Each valve leaves the factory with two open 1/2 NPT conduit entries in its plastic terminal box. We need a closure for them, 200,000 a year. An unused entry keeps its closure for good, so it must hold IP65 while the machine is hosed down. At the other entry the electrician removes it with a 10 mm hex key and fits the conduit.

Take the start of the thread as datum. The thread is 21.22 mm in diameter there, tapers 1:16, has 14 threads to the inch and is 15.5 mm deep. Outside it is a round recess, 23 mm across at its floor and 2.2 mm deep. Nothing should stand out of that recess, where it could be knocked in transport.

There is no pressure behind it and no load beyond the tightening. The box's thread is brittle plastic and must not be split.

A soft plug in a brittle thread is the safe pairing: the plug gives way and the box doesn't crack. HDPE does this and isn't harmed by water, and injection moulding forms thread and socket in one piece.

The taper thread needs no separate gasket, but it doesn't seal dry: an NPT thread leaves a spiral gap along its crests and roots, and water from the hose can follow it into the box. As drawn, the bare plug therefore can't be relied on for IP65. Two turns of PTFE tape must go on its thread before it is screwed in, to fill that gap. The thread is sized to seat 1.2 mm past hand-tight, which is 1.2/16 = 0.075 mm of interference on the diameter. The shank is 7 mm long, about three and a half turns, enough for a closure that carries no load.

A 22.6 mm flange, 1 mm thick, stops the plug at the recess's floor. It lies 1.2 mm below the boss's face, so nothing stands out.

The hex socket is 6 mm deep and tapers from 10.2 to 10 mm, which lets it leave the mould and still grip the key. A ring-shaped groove from the back separates socket and thread. Without it the plastic there would be up to 5.5 mm thick and would shrink away from the thread's true shape.

The part in FreeCAD (millimetres):

```python
"""Conduit plug."""

import math

import FreeCAD as App
import Part
from FreeCAD import Vector

CONDUIT_D = 21.22
CONDUIT_TAPER = 1 / 16
CAP_D = 22.6
CAP_T = 1
CAP_AF = 10
CAP_L, CAP_SOCKET, CAP_RING_IN, CAP_RING_OUT = 7, 6, 6.9, 8.4
CAP_MAKE_UP = 1.2  # it seats this far past hand-tight


def turned(*profile):
    """A round piece about X, from its (x, radius) outline."""
    points = [Vector(x, r, 0) for x, r in profile]
    face = Part.Face(Part.makePolygon(points + points[:1]))
    return face.revolve(Vector(0, 0, 0), Vector(1, 0, 0), 360)


def conduit_r(depth):
    return (CONDUIT_D - CONDUIT_TAPER * depth) / 2


def hexagon(x, flat_r):
    """A hexagon across X, from its radius to a flat, with a corner on +Y."""
    r = flat_r / math.cos(math.radians(30))
    angles = [math.radians(60 * i) for i in range(6)]
    points = [Vector(x, r * math.cos(a), r * math.sin(a)) for a in angles]
    return Part.makePolygon(points + points[:1])


# Shuts an entry until it is wired
tip = conduit_r(CAP_L - 0.8 - CAP_MAKE_UP)
plug = turned((-CAP_L, 0), (-CAP_L, tip - 0.8), (0.8 - CAP_L, tip), (0, conduit_r(-CAP_MAKE_UP)), (0, CAP_D / 2), (CAP_T - 0.5, CAP_D / 2), (CAP_T, CAP_D / 2 - 0.7), (CAP_T, 0))
plug = plug.cut(turned((-CAP_L, CAP_RING_IN - 0.15), (-1, CAP_RING_IN), (-1, CAP_RING_OUT - 0.15), (-CAP_L, CAP_RING_OUT)))

# Hex socket, narrowing by 1 degree a side
socket_r = CAP_AF / 2 + 0.1
socket = Part.makeLoft([
    hexagon(CAP_T, socket_r),
    hexagon(CAP_T - CAP_SOCKET, socket_r - CAP_SOCKET * math.tan(math.radians(1))),
], True, True)
plug = plug.cut(socket)

result = plug
Part.show(result)
```
